Design the floor of the machine deck under a freezer; 3,000 a year. Measure x from the middle (plus is right, seen from behind), y from the rear face, z from the ground, in mm.

- Top face: z = 111. Side frames stand on it, outer faces at x = ±572.8.
- Below, lips of the rear and front panels reach in to y = 15.6 and 769.4, tops at z = 91.2.
- Castor plates, 124 × 84, touch its underside, centred at x = ±510, y = 60 and 725. Their M8 threads, 80 × 60 apart, run right through.
- Two cross rails, steel channels 50 wide, 26 high and 3 thick, are welded to its underside by their open side. They run from side frame to side frame, centred at y = 215 and 570.
- Machines, 50 kg together, take M6 screws from above at x/y: -440/665, -200/665, -415 and -245/110, 250, 370, 510, -90/150, 130/150, -70/258, -70/362, 8/320, 192/320, 390 and 490/422, 518, 209/700, 391/700, 400/50, 400/290, 440/290.

Full, the freezer weighs 1,000 kg and may rest on two castors. They swivel, and their wheels trail by 28 mm.

Everything on the deck meets this piece, so it is one flat sheet with the hole patterns cut in a single setting. It is 3 mm S235, laser-cut, folded twice and powder-coated after welding.

The front and rear edges fold down 19.8 mm, which stiffens them and brings them exactly onto the panels' lips (111 − 91.2). The flanges' outer faces lie at y = 12 and 773. With a 3 mm inside radius the sheet is flat again from y = 18, just where the castor plates begin, and the flanges still land on the lips.

The side edges stay flat, so the frames stand flush with them. There the sheet lies between frame and castor plate and is pressed between them. But the castor's axis stands 62 mm inside the frame, and its wheel can turn 28 mm further in, so on two castors 4,905 N bend the floor with up to 441 N·m at each. The folded sheet alone would see about 580 MPa, and S235 yields at 235. So it needs the cross rails: one rail and the sheet over it make a closed box 50 × 29 × 3 with a section modulus of 3,930 mm³, which sees 112 MPa. Between castor plate and rail the 3 mm sheet still has to pass the bending on by itself. Load one castor of a first welded deck with 500 kg, its wheel turned inward, and look for a lasting bend there before the series is made.

Twenty-five holes of 8.7 mm take M6 clinch nuts from below. The machines can then be screwed down from above without a spanner under the deck. Sixteen 10 mm holes lie over the castor threads, so a screw's end can't run against the sheet.

CAD program (FreeCAD, mm):

```python
"""Base, upside down: z = 0 is its top face and z runs down; y = 0 is the brief's y = 392.5 and y runs to the rear."""

import FreeCAD as App
import Part
from FreeCAD import Vector


def grid(xs, ys):
    return [(x, y) for x in xs for y in ys]


W = 1148
D = 785
SKIRT = 90
CASTOR_H = 100
CASTOR_HOLES = grid((-30, 30), (-40, 40))
CASTORS = grid((510, -510), (60, D - 60))
DOUBLER_T, BASE_T, BASE_INSET = 8, 3, 12
FLOOR = CASTOR_H + DOUBLER_T + BASE_T
COVER_T = 1.2
DECK_W = W - 2 * COVER_T
CONDENSER = (-320, 750)
CONDENSER_HOLES = grid((-120, 120), [-85])
COMPRESSORS, COMPRESSOR_HOLES = [(-330, 440), (-330, 180)], grid((-85, 85), (-70, 70))
EXCHANGER = (20, 150)
EXCHANGER_HOLES = grid((-110, 110), [0])
SEPARATOR, SEPARATOR_HOLES = (-70, 310), grid([0], (-52, 52))
TANK = (100, 320)
TANK_HOLES = grid((-92, 92), [0])
BOX_HOLES = grid((400, 440), [290]) + [(400, 50)]
TRANSFORMER, TRANSFORMER_HOLES = (440, 470), grid((-50, 50), (-48, 48))
BATTERY = (300, 700)
STRAP_HOLES = grid((-91, 91), [0])


def on_floor(place, holes):
    return [(place[0] + x, place[1] + y) for x, y in holes]


# the castors are turned by -90 degrees
CASTOR_BOLTS = [(cx + y, cy - x) for cx, cy in CASTORS for x, y in CASTOR_HOLES]
COMPRESSOR_BOLTS = [p for at in COMPRESSORS for p in on_floor(at, COMPRESSOR_HOLES)]
UNIT_BOLTS = [*on_floor(CONDENSER, CONDENSER_HOLES), *on_floor(EXCHANGER, EXCHANGER_HOLES), *on_floor(SEPARATOR, SEPARATOR_HOLES),
              *on_floor(TRANSFORMER, TRANSFORMER_HOLES), *on_floor(BATTERY, STRAP_HOLES), *on_floor(TANK, TANK_HOLES), *on_floor((0, 0), BOX_HOLES)]
BASE_NUTS = COMPRESSOR_BOLTS + UNIT_BOLTS
CLINCH_HOLE = 8.7


def drill(shape, places, d):
    """Holes at places of the product, through the floor of the base, which stands upside down."""
    return shape.cut([Part.makeCylinder(d / 2, BASE_T + 2, Vector(x, D / 2 - y, -1)) for x, y in places])


def rounded_box(long, wide, bottom, top, r):
    """Box along x, with its two long bottom edges rounded."""
    box = Part.makeBox(long, wide, top - bottom, Vector(-long / 2, -wide / 2, bottom))
    edges = [e for e in box.Edges
             if abs(e.CenterOfMass.x) < 1e-6 and abs(e.CenterOfMass.z - bottom) < 1e-6
             and abs(e.CenterOfMass.y) > 1e-6]
    return box.makeFillet(r, edges)


def channel(wide, high, long, t):
    """Sheet bent along x; the inside radius is one thickness."""
    outside = rounded_box(long, wide, 0, high, 2 * t)
    inside = rounded_box(long, wide - 2 * t, t, high, t)
    return outside.cut(inside)


base = channel(D - 2 * BASE_INSET, FLOOR - SKIRT - COVER_T, DECK_W, BASE_T)
base = drill(base, BASE_NUTS, CLINCH_HOLE)
base = drill(base, CASTOR_BOLTS, 10)

result = base
Part.show(result)
```
